- Inner wall and backbone of a box on the side of a slip tester; everything in the box hangs on it.
- Datum: the box's rear face and the outside of its floor; x forward, z up.
- Case: four M6 screws over spacers, at (17, 69), (97, 79), (32, 185), (97, 219).
- Two bars under the foot plate's load: ends tapped M5 at x 10 and 109, z 12 and 45. Together they bring 30 N m when someone treads on the plate's edge.
- A post tapped M4 at (8, 202).
- Battery holder, 0.6 kg loaded: M4 screws at x 57.5, z 83 and 159.
- A 36 mm motor passes through at (83, 193), and a 16 mm cable bush at (35, 209).
- Hood: 2 mm sheet, 121 long, 226 high at the rear and rising forward at 9 degrees, corners 20 at the front top and 4 below. A 2 mm door closes the rear.
- The case side is only 9 mm from its neighbour. 40 a year.

This plate works in bending: 30 N m comes in at the bars and leaves through the case screws above them. In 6 mm 6061, with about 94 mm of width left beside the bars' countersinks, that is 53 MPa. The same 6 mm gives the battery holder's M4 screws more than eight turns of thread, so no nuts are needed behind it.

The outline is laser cut to the hood's inside, less 0.3 mm, so the hood slides over it. The rear edge stops 2 mm in, where the door lies.

Screws for the bars and the post go in from the case side. With 9 mm there, I countersink them flush. The motor gets a 38 mm hole, 1 mm clear all round, and the cable bush a plain 16 mm one. After cutting, the plate is drilled, tapped, tumbled and anodised. It stays flat, with no bends to hold to an angle.

The model, in CadQuery:

```python
"""Battery plate.

x = 0 lies 65 mm forward of the box's rear face, z = 0 is the outside of its floor, and the case is toward -y.
The constants give heights from the ground, 13 mm below that floor."""

from math import cos, radians, sin, tan
import cadquery as cq

SIDES = (-1, 1)  # near, far
CLEARANCE = {3: 3.4, 4: 4.5, 5: 5.5, 6: 6.6}
SINK = 2.24  # ISO 10642 head, in diameters
PLATE = 8
PAD = 5  # the plates clear the floor by this
DECK = PAD + PLATE
SLIDER_X = -35
EYE_X = -43
EYE_Z = 29
PULL_ANGLE, PULL_LENGTH, RUN_ANGLE = 18, 114, 34
ROPE = 1.5
ROPE_OFFSET = 2.5
PULLEY_PITCH = 13
PULLEY_X = round(SLIDER_X + EYE_X - PULL_LENGTH * cos(radians(PULL_ANGLE)) + PULLEY_PITCH * sin(radians(PULL_ANGLE)), 1)
PULLEY_Z = round(EYE_Z + PULL_LENGTH * sin(radians(PULL_ANGLE)) + PULLEY_PITCH * cos(radians(PULL_ANGLE)), 1)
ALONG = cq.Vector(cos(radians(RUN_ANGLE)), 0, sin(radians(RUN_ANGLE)))
ACROSS = cq.Vector(-sin(radians(RUN_ANGLE)), 0, cos(radians(RUN_ANGLE)))
RUN_ORIGIN = cq.Vector(PULLEY_X, 0, PULLEY_Z) + ACROSS * (PULLEY_PITCH - ROPE_OFFSET)
DRUM_X = 18
DRUM_D = 24
DRUM_PITCH = (DRUM_D + ROPE) / 2
DRUM_S = (DRUM_X - RUN_ORIGIN.x + ACROSS.x * (ROPE_OFFSET + DRUM_PITCH)) / ALONG.x
DRUM_Z = round((RUN_ORIGIN + ALONG * DRUM_S - ACROSS * (ROPE_OFFSET + DRUM_PITCH)).z, 1)
MOTOR_D = 36
BOX_REAR = -65
BOX_FRONT = 56
BOX_TOP = 239
BOX_SLOPE = 9
BOX_RADIUS = 20
SHEET, BOX_PLATE = 2, 6
BOX_SCREWS = [(-48, 82), (32, 92), (-33, 198), (32, 232)]
CABLE_WAY, CABLE_BUSH_D = (-30, 222), 16
POST = 12
SILL_THICK = 16
POST_X = BOX_REAR + SHEET + POST / 2
POST_Z = 215
SILL_X = (BOX_REAR + SHEET + SILL_THICK / 2, 44)
SILL_END_Z = (25, 58)
BATTERY_AT = (-7.5, 134)
STRAP_SCREW = 38


def box_top(x):
    return BOX_TOP + (x - BOX_REAR) * tan(radians(BOX_SLOPE))


def box_profile(inset, rear):
    """The side of a box, so far inside the hood's outer faces."""
    height = lambda x: box_top(x) - inset / cos(radians(BOX_SLOPE))
    front = BOX_FRONT - inset
    return [(rear, DECK + inset), (front, DECK + inset), (front, height(front)), (rear, height(rear))]


inset = SHEET + 0.3
plate = (
    cq.Workplane("XZ", origin=(0, BOX_PLATE / 2, -DECK))
    .polyline(box_profile(inset, BOX_REAR + SHEET))
    .close()
    .extrude(BOX_PLATE)
    .faces(">X").edges(">Z").fillet(BOX_RADIUS - inset)
    .faces(">X").edges("<Z").fillet(2 * SHEET - inset)
)

result = (
    plate.copyWorkplane(cq.Workplane("XZ", origin=(0, -BOX_PLATE / 2, -DECK)))
    .pushPoints(BOX_SCREWS)
    .hole(CLEARANCE[6])
    .pushPoints([CABLE_WAY])
    .hole(CABLE_BUSH_D)
    .pushPoints([(x, z) for x in SILL_X for z in SILL_END_Z])
    .cskHole(CLEARANCE[5], SINK * 5, 90)
    .pushPoints([(POST_X, POST_Z)])
    .cskHole(CLEARANCE[4], SINK * 4, 90)
    .pushPoints([(DRUM_X, DRUM_Z)])
    .hole(MOTOR_D + 2)
    .pushPoints([(BATTERY_AT[0], BATTERY_AT[1] + end * STRAP_SCREW) for end in SIDES])
    .hole(4)  # M4
)
```
